Under the nose of a small quadcopter a camera of 200 g hangs from this part, its tray lying across the part's face. Three M2 screws with 4 mm round spacers hold it 1.5 mm off the structure above: one on the middle line, taken as zero, and two 18.8 mm further forward at 14.3 mm to either side. A hard landing multiplies the camera's weight by three, to 5.9 N. It is used indoors and in dry weather, and 1,000 are wanted a year.

Three screws and a light load call for little more than a strip from the rear screw to each front one. That gives a V, routed from 1.5 mm phenolic laminate.

The tray pulls halfway along the legs, and each takes half of 5.9 N over a 23.6 mm span: 2.95 × 23.6 / 4 = 17 N mm. At about 7 mm wide and 1.5 thick, a leg then sees some 7 MPa, so a thicker sheet would only add mass.

The inner corner of the V is rounded at 3 mm. In so narrow an angle this fills the corner well past the rear screw and leaves over 3 mm of material around its hole; a sharp corner would run straight into it. All five holes are 2.2 mm, for M2. A short barb on the outside of each leg turns the V into a W.

Three of the holes take the plate's own screws, and with those alone nothing would hold the camera. So each leg has a hole for an M2 screw to the tray, 9.4 mm forward of the rear screw and 8 mm to the side. These screws go in from above and are tightened, with nuts under the tray, before the plate is put up: their 1.3 mm button heads fit in the 1.5 mm gap, but no key reaches them there. The tray's designer is asked for two 2.2 mm holes to match, 16 mm apart. The plate's own screws go in from the tray's side, so wherever the tray covers one it also needs a 4.5 mm hole for the 3.5 mm head and the key, and the camera goes on the tray last. The leg is about 7.6 mm wide at its tray hole, which leaves 5.4 mm: 17 / (5.4 × 1.5² / 6) is under 9 MPa, still little for this laminate.

The model, in CadQuery:

```python
"""W plate, drawn upside down: the spacers meet it at z = 0 and the tray lies on z = PLATE.
Forward is -y, and the rear screw, the brief's zero, stands at y = -50.5."""

import cadquery as cq

M2_CLEAR = 2.2
PLATE = 1.5
W_SCREWS = [(0, -50.5), (-14.3, -69.3), (14.3, -69.3)]
TRAY_SCREWS = [(-8, -59.9), (8, -59.9)]  # their heads lie in the spacers' gap
W_APEX, W_CROTCH = (3.8, -46, 4), (0, -50.5, 3)
W_HALF = [(9.7, -73.7, 3), (18, -73.7, 3.5), (18.3, -68.3, 3), (24.6, -59.6, 1.5), (22, -57.3, 1.5), (15.4, -64.3, 1), W_APEX]


def both_sides(half):
    return [*half, *[(-x, y, r) for x, y, r in reversed(half)]]


def extruded_outline(corners, height):
    """A plate through corners (x, y, radius)."""
    body = cq.Workplane("XY").polyline([c[:2] for c in corners]).close().extrude(height)
    for x, y, radius in corners:
        body = body.edges(cq.selectors.NearestToPointSelector((x, y, height / 2))).fillet(radius)
    return body


plate = extruded_outline([W_CROTCH, *both_sides(W_HALF)], PLATE)

result = (
    plate.faces(">Z")
    .workplane(origin=(0, 0, 0))
    .pushPoints([*W_SCREWS, *TRAY_SCREWS])
    .hole(M2_CLEAR)
)
```
